Background: the reducer of a stair-climbing truck, in an oil bath, 2,000 a year. Heights are from the wheel's axis.
- It drives a bronze wheel of 39 teeth whose axis is 66 mm away. The working radius is 50.15 mm, tooth pitch 7.88 mm (on the pitch circle, 1.25 mm further in), pressure angle 20 degrees, and the wheel's teeth are 1 mm thicker than standard for module 2.5, before backlash.
- One turn moves the wheel one tooth, and the load mustn't drive it back from rest.
- Peak thrust 10.8 kN; peak input 34.5 N m at up to 660 rpm.
- Taper bearing cones: bore 17, 12 wide, seated at 33 below; bore 20, 14 wide, seated at 33 above.
- A gear with a 17 mm bore sits from 48 to 71 above, with a 5 × 5 × 20 key and a 17 × 1 circlip.
- It enters through a 42 mm bore once the wheel is in place.

Sliding under 10.8 kN against bronze asks for a hard, smooth flank on a tough core. So it is 16MnCr5, turned and thread-cut from bar, case hardened, with ground journals and polished flanks.

The centres leave 66 - 50.15 = 15.85 mm, so the thread's mean diameter is 31.7 mm. One start of 7.88 mm on that is a lead angle of 4.5 degrees. Friction of 0.1 corresponds to 5.7 degrees, so it locks at rest.

The thread gives up the 1 mm that the wheel's teeth gain, since steel can spare it, and 0.3 mm more for play. It runs 22 mm to each side of the middle, and its outside diameter of 36.7 mm passes the 42 mm bore.

Necks of 25 mm end in the bearing shoulders. The journals step down from thread to end, so that each piece slides on from its own side. At the gear's keyway 14 mm is left, and 34.5 N m gives 64 MPa.

CAD program (CadQuery, mm):

```python
"""Worm."""

import math
import cadquery as cq

WORM_M = 2.5
WHEEL_Z = 39
WORM_CENTRES = 66
WORM_HALF = 22
WORM_PLAY = 0.3
WORM_ANGLE = 4.52  # lead angle: at rest the worm locks itself, and the motor's brake brings it to rest
WHEEL_SHIFT, TOOTH_GAIN = 0.5 * WORM_M, 1  # the bronze teeth are shifted outward, and are thicker by as much as the worm's steel thread is thinner
WHEEL_D = WORM_M * WHEEL_Z / math.cos(math.radians(WORM_ANGLE))
MESH_R = WHEEL_D / 2 + WHEEL_SHIFT
WORM_D, WORM_LEAD = 2 * (WORM_CENTRES - MESH_R), math.pi * WHEEL_D / WHEEL_Z
SPUR_B = 11
SPUR_LEVEL = 60
SPUR_HUB = 12
LOW_TAPER, TOP_TAPER, WORM_SHOULDER = (17, 40, 13.25, 12, 11), (20, 47, 15.25, 14, 12), 33  # 30203 and 30204: bore, outside, widths
WORM_NECK = 25
WORM_END_D = 17
WORM_TOP = 74


def tan(angle):
    return math.tan(math.radians(angle))


def turned(points):
    """The half section (r, z) of a round piece."""
    return cq.Workplane("XZ").polyline(points).close()


def key_seat(width, length, floor, z):
    """A shaft's keyway toward +x, with round ends."""
    plane = cq.Plane(origin=(floor, 0, z), xDir=(0, 0, 1), normal=(1, 0, 0))
    return cq.Workplane(plane).slot2D(length, width).extrude(width)


def solid_round(profile):
    """The half section of a shaft, from its outside (r, z)."""
    return turned([(0, profile[0][1]), *profile, (0, profile[-1][1])])


def grooves(rows, outside=50):
    """Square grooves (root radius, from z, to z) in a shaft."""
    return [turned([(r, a), (outside, a), (outside, b), (r, b)]).revolve(360, (0, 0, 0), (0, 1, 0)) for r, a, b in rows]


def worm_profile():
    low, top, end, tip, neck = LOW_TAPER[0] / 2 + 0.007, TOP_TAPER[0] / 2 + 0.007, WORM_END_D / 2, WORM_D / 2 + WORM_M, WORM_NECK / 2
    foot, seat = -WORM_SHOULDER - LOW_TAPER[3], SPUR_LEVEL - SPUR_HUB
    return [(low - 0.6, foot), (low, foot + 0.6), (low, -WORM_SHOULDER), (neck, -WORM_SHOULDER), (neck, -WORM_HALF), (tip, -WORM_HALF), (tip, WORM_HALF), (neck, WORM_HALF), (neck, WORM_SHOULDER),
            (top, WORM_SHOULDER), (top, seat - 0.6), (top - 0.6, seat), (end - 0.015, seat), (end - 0.015, WORM_TOP - 0.5), (end - 0.5, WORM_TOP)]


WORM_GROOVES = [(8.1, SPUR_LEVEL + SPUR_B, SPUR_LEVEL + SPUR_B + 1.1)]  # circlip DIN 471, 17 x 1
WORM_KEY = 5, 20, WORM_END_D / 2 - 3, SPUR_LEVEL - 0.5  # width, length, floor, place
WORM_ROOT = WORM_D / 2 - 1.25 * WORM_M
WORM_GAP = WORM_LEAD / 2 + TOOTH_GAIN + WORM_PLAY - 2 * 1.25 * WORM_M * tan(20)  # at the root

out = WORM_D / 2 + WORM_M + 0.3
wide = WORM_GAP / 2 + (out - WORM_ROOT) * tan(20)
helix = cq.Wire.makeHelix(WORM_LEAD, WORM_LEAD, WORM_D / 2)
groove = turned([(WORM_ROOT, -WORM_GAP / 2), (out, -wide), (out, wide), (WORM_ROOT, WORM_GAP / 2)]).sweep(helix, isFrenet=True, clean=False)

part = solid_round(worm_profile()).revolve(360, (0, 0, 0), (0, 1, 0))
for turn in range(-4, 4):
    part = part.cut(groove.translate((0, 0, turn * WORM_LEAD)), clean=False)
for tool in [*grooves(WORM_GROOVES), key_seat(*WORM_KEY)]:
    part = part.cut(tool, clean=False)

result = part
```
